- **Job:** closed oil bath round a small vacuum pump. It holds about a third of a litre at atmospheric pressure, sheds the oil's heat, and lets the user see, fill and drain it.
- **Datum:** centre of its mounting face; y up, depth forward.
- **Frame:** flat face 102 x 124 mm, M5 threads at (±44.5, ±55.5). A 2 mm rubber cord seals on a 93 x 115 mm loop that passes inside the screws. Within the loop the frame is hollowed 14 mm deep, and about 60 ml of the oil stands there.
- **Pump inside:** reaches 47 mm forward, 38 mm to each side, 47 mm down and 36 mm up.
- **Sight glass:** press-in, 28 x 6 mm, with a 24 x 2 O-ring in its rim, in the front.
- **Exhaust cap:** on top; M20 x 1.5 stem 10 mm long, 30 mm collar, O-ring 21 x 2.5.
- **Drain:** M6 x 10 socket screw with a 10 mm copper washer.
- **Surroundings:** hot oil inside; knocks and weather outside.
- **Quantity:** 20,000 a year.

A deep box with fins and several seats suits die casting in aluminium A380. Walls are 2.5 mm and the body draws forward with 1.2° of draft. Six fins a side run along the pull and stand about 5 mm proud. They stay inside the flange's width and clear of its corner screws.

The body is 93 mm deep, about twice the pump's reach, which gives room for oil in front of it. The 6 mm flange has a groove 1.6 mm deep, so the 2 mm cord is squeezed 20%.

The glass sits 8.5 mm deep against a shoulder, which leaves its face 2.5 mm below the surface and out of the way of knocks. Two cast lines 7 mm above its centre mark the charge. The drain is 46 mm below centre, close to the floor; tipping the pump forward empties the rest. Thickened pads inside give the filler 6.7 mm of thread below its O-ring seat. A side core forms the filler hole.

The model, in FreeCAD:

```python
"""Oil housing. The mounting face is at z = 0, Y is up and forward is -Z."""

import FreeCAD as App
import Part
from FreeCAD import Vector
from math import radians, sqrt, tan

CAST = 3
ROOT_R = 0.8
STOCK = 0.4
CLEAR = {3: 3.4, 4: 4.5, 5: 5.5}
FRAME_W = 102
FRAME_H = 124
FRAME_R = 6
CORNERS = [(a * 44.5, b * 55.5) for a in (1, -1) for b in (1, -1)]  # housing screws
TANK_L, TANK_W, TANK_H, TANK_WALL, TANK_DRAFT, FLANGE_T = 93, 86, 109, 2.5, 1.2, 6
SHOULDER, NOSE = (6.5, 12.5), (26, 15)  # slopes along the top edges and across the front
FIN_PITCH, FIN_COUNT, FIN_T, FIN_TIP, FIN_L = 13, 6, 4.8, 47.5, 84
GLASS_D = 28
GLASS_SEAT = 8.5
WINDOW_D = 24
OIL_LEVEL, LEVEL_MARK = 7, (7, 1.2, 0.4)  # 330 ml stand so far over the glass's centre, at a line on each side
DRAIN, DRAIN_D, DRAIN_SEAT = (0, -46), 11, 5
FILLER_X, FILLER_TOP, FILLER_WALL, FILLER_SEAT = -41, 53.2, 8.7, (26.5, 2)  # M20 x 1.5, seat for an O-ring 21 x 2.5
FILLER_PADS = [(29, FILLER_WALL, 13.5), (35, FILLER_SEAT[1] + CAST, 16.5)]  # width, depth, reach: under thread and seat
SEAL_LOOP = (93, 115, 5.8, 4.5)
SEAL_GROOVE = (2.5, 1.6)
LEAD_IN = 0.5
VENT_COLLAR = (30, 2)

X, Y, Z = Vector(1, 0, 0), Vector(0, 1, 0), Vector(0, 0, 1)


def polygon(points):
    return Part.Face(Part.makePolygon([*points, points[0]]))


def boss(d, z0, z1, draft=2):
    """A cone that is d across at z1 and grows by its draft toward z0."""
    height = abs(z1 - z0)
    return Part.makeCone(
        d / 2 + height * tan(radians(draft)), d / 2, height, Vector(0, 0, z0), Vector(0, 0, z1 - z0)
    )


def shrunk(points, distance):
    """A convex, anticlockwise outline with every side moved inward."""
    moved = []
    for before, point, after in zip(points[-1:] + points[:-1], points, points[1:] + points[:1]):
        a = (point - before).normalize()
        b = (after - point).normalize()
        moved.append(point + Z.cross(a + b) * (distance / (1 + a.dot(b))))
    return moved


def drafted(points, length, draft):
    """A prism along Z on a convex outline, narrowing by its draft."""
    end = [p + Vector(0, 0, length) for p in shrunk(points, abs(length) * tan(radians(draft)))]
    sides = zip(points, points[1:] + points[:1], end[1:] + end[:1], end)
    return Part.makeSolid(Part.makeShell([polygon(p) for p in (points, end, *sides)]))


def rounded(width, height, radius, length, draft):
    """A block along Z with round corners, narrowing by its draft."""
    x, y = width / 2 - radius, height / 2 - radius
    end = radius - abs(length) * tan(radians(draft))
    across = polygon(
        [
            Vector(-x - radius, -y, 0),
            Vector(x + radius, -y, 0),
            Vector(x + end, -y, length),
            Vector(-x - end, -y, length),
        ]
    ).extrude(Vector(0, 2 * y, 0))
    along = polygon(
        [
            Vector(-x, -y - radius, 0),
            Vector(-x, y + radius, 0),
            Vector(-x, y + end, length),
            Vector(-x, -y - end, length),
        ]
    ).extrude(Vector(2 * x, 0, 0))
    corner = polygon(
        [Vector(0, 0, 0), Vector(radius, 0, 0), Vector(end, 0, length), Vector(0, 0, length)]
    ).revolve(Vector(0, 0, 0), Z, 90)
    corners = [
        corner.rotated(Vector(0, 0, 0), Z, 90 * i).translated(Vector(a, b, 0))
        for i, (a, b) in enumerate([(x, y), (-x, y), (-x, -y), (x, -y)])
    ]
    return across.multiFuse([along, *corners]).removeSplitter()


def seal_line(offset):
    """The line of the housing seal, which passes inside the four screws, moved outward."""
    width, height, clearance, radius = SEAL_LOOP
    x, y = CORNERS[0]
    a, b = width / 2 - radius, height / 2 - radius
    reach = clearance + radius
    # centres of the three arcs at a screw
    screw = Vector(x, y, 0)
    side = Vector(a, y - sqrt(reach**2 - (x - a) ** 2), 0)
    top = Vector(x - sqrt(reach**2 - (y - b) ** 2), b, 0)
    u = (screw - side).normalize()
    v = (screw - top).normalize()
    r = radius + offset
    quarter = [
        side + X * r,
        side + (X + u).normalize() * r,
        side + u * r,
        screw - (u + v).normalize() * (clearance - offset),
        top + v * r,
        top + (v + Y).normalize() * r,
        top + Y * r,
    ]
    half = [*((p.x, -p.y) for p in reversed(quarter)), *((p.x, p.y) for p in quarter)]
    points = [Vector(*p, 0) for p in mirrored(half)]
    edges = []
    for i in range(0, len(points), 7):
        edges += [Part.Arc(*points[j : j + 3]).toShape() for j in (i, i + 2, i + 4)]
        edges.append(Part.makeLine(points[i + 6], points[(i + 7) % len(points)]))
    return Part.Wire(edges)


def mirrored(half):
    return [*half, *((-a, b) for a, b in reversed(half))]


def inner_edges(face):
    return [e for w in face.Wires if not w.isSame(face.OuterWire) for e in w.Edges]


FILLER = Vector(0, FILLER_TOP, FILLER_X)


def tank(inset):
    """The housing's body, or with an inset the room inside it."""
    w, h = TANK_W / 2, TANK_H / 2
    brow = h - (TANK_L - NOSE[0]) * tan(radians(TANK_DRAFT))
    outline = [
        Vector(x, y, STOCK)
        for x, y in mirrored([(w, -h), (w, h - SHOULDER[1]), (w - SHOULDER[0], h)])
    ]
    if inset:
        outline = shrunk(outline, inset)
    body = drafted(outline, inset - TANK_L - STOCK, TANK_DRAFT)
    for y, radius in ((-h, 10), (h - SHOULDER[1], 18), (h, 5)):
        edges = [
            e for e in body.Edges if e.BoundBox.ZLength > 50 and abs(e.CenterOfMass.y - y) < 4
        ]
        body = body.makeFillet(radius - inset, edges)
    slope = Part.makeBox(200, 200, 60, Vector(-100, -100, -inset))
    slope.Placement = App.Placement(
        Vector(0, brow, NOSE[0] - TANK_L), App.Rotation(Z, Vector(0, NOSE[0], -NOSE[1]))
    )
    body = body.cut(slope)
    front = [
        f
        for f in body.Faces
        if isinstance(f.Surface, Part.Plane)
        and abs(f.Surface.Axis.z) > 0.4
        and f.CenterOfMass.z < -TANK_L / 2
    ]
    return body.makeFillet(1.5 if inset else 2.5, Part.Compound(front).Edges)


def fin():
    outline = Part.makeBox(
        2 * FIN_TIP, 2 * FIN_T, FIN_L, Vector(-FIN_TIP, -FIN_T, 12 - FIN_L)
    ).fuse(Part.makeCylinder(12.5, 2 * FIN_T, Vector(FIN_TIP - 13, -FIN_T, 12 - FIN_L), Y))
    r = FIN_T / 2
    end = r - FIN_L * tan(radians(0.7))
    root, tip = FIN_TIP - 10, FIN_TIP - r
    web = polygon(
        [
            Vector(root, -r, 0),
            Vector(root, r, 0),
            Vector(root, end, -FIN_L),
            Vector(root, -end, -FIN_L),
        ]
    ).extrude(Vector(tip - root, 0, 0))
    edge = polygon(
        [
            Vector(tip, 0, 0),
            Vector(tip, -r, 0),
            Vector(tip, -end, -FIN_L),
            Vector(tip, 0, -FIN_L),
        ]
    ).revolve(Vector(tip, 0, 0), Z, 180)
    return web.fuse(edge).removeSplitter().common(outline)


def housing_casting():
    floor = TANK_WALL - TANK_L
    room = (
        tank(TANK_WALL)
        .cut(boss(GLASS_D + 6, floor - 1, GLASS_SEAT + CAST - TANK_L))
        .cut(boss(DRAIN_D + 4, floor - 1, DRAIN_SEAT + 9 - TANK_L).translated(Vector(*DRAIN, 0)))
    )
    for width, depth, reach in FILLER_PADS:
        pad = rounded(width, 15, 2, FILLER_X + reach - floor, TANK_DRAFT)
        room = room.cut(pad.translated(Vector(0, FILLER_TOP - depth - 1 + 15 / 2, floor)))

    one = fin()
    fins = [
        one.translated(Vector(0, (i - (FIN_COUNT - 1) / 2) * FIN_PITCH, 0))
        for i in range(FIN_COUNT)
    ]
    fins += [f.rotated(Vector(0, 0, 0), Z, 180) for f in fins]
    body = tank(0).multiFuse(fins)
    # each fin's root is a closed loop in the side of the tank
    roots = [e for f in body.Faces for e in inner_edges(f) if e.CenterOfMass.z < -1]
    body = body.makeFillet(ROOT_R, roots)

    flange = rounded(FRAME_W - 1, FRAME_H - 1, FRAME_R, -FLANGE_T - STOCK, 2)
    body = body.fuse(flange.translated(Vector(0, 0, STOCK)))
    underside = [f for f in body.Faces if abs(f.CenterOfMass.z + FLANGE_T) < 0.01][0]
    body = body.makeFillet(ROOT_R, inner_edges(underside))
    body = body.cut(room)

    seat, window = GLASS_SEAT - TANK_L - STOCK, WINDOW_D / 2
    body = body.cut(Part.makeCone(window + 0.2, window, 4, Vector(0, 0, seat)))

    length, width, depth = LEVEL_MARK
    for side in (-1, 1):
        x = side * (GLASS_D + length + 3) / 2
        mark = [
            Vector(x + a * length / 2, OIL_LEVEL + b * width / 2, -TANK_L)
            for a, b in ((-1, -1), (1, -1), (1, 1), (-1, 1))
        ]
        body = body.cut(drafted(mark, depth, 15))
    return body


body = housing_casting().cut(
    Part.makeBox(2 * FRAME_W, 2 * FRAME_H, 10, Vector(-FRAME_W, -FRAME_H, 0))
)

outer, inner = [
    Part.Face(seal_line(offset)).extrude(Vector(0, 0, -SEAL_GROOVE[1]))
    for offset in (SEAL_GROOVE[0] / 2, -SEAL_GROOVE[0] / 2)
]
body = body.cut(outer.cut(inner))

for x, y in CORNERS:
    body = body.cut(Part.makeCylinder(CLEAR[5] / 2, FLANGE_T + 1, Vector(x, y, -FLANGE_T - 1)))

glass = Vector(0, 0, -TANK_L)
body = body.cut(Part.makeCylinder(GLASS_D / 2, GLASS_SEAT, glass))
body = body.cut(Part.makeCone(GLASS_D / 2 + LEAD_IN, GLASS_D / 2, LEAD_IN, glass))

drain = Vector(*DRAIN, -TANK_L)
body = body.cut(Part.makeCylinder(DRAIN_D / 2, DRAIN_SEAT, drain))
body = body.cut(Part.makeCylinder(6 / 2, DRAIN_SEAT + 10, drain))

body = body.cut(Part.makeCylinder(VENT_COLLAR[0] / 2 + 0.5, 2, FILLER, Y))
body = body.cut(Part.makeCylinder(FILLER_SEAT[0] / 2, FILLER_SEAT[1], FILLER, -Y))
body = body.cut(Part.makeCylinder(20 / 2, FILLER_WALL + 2, FILLER, -Y))

result = body
Part.show(result)
```
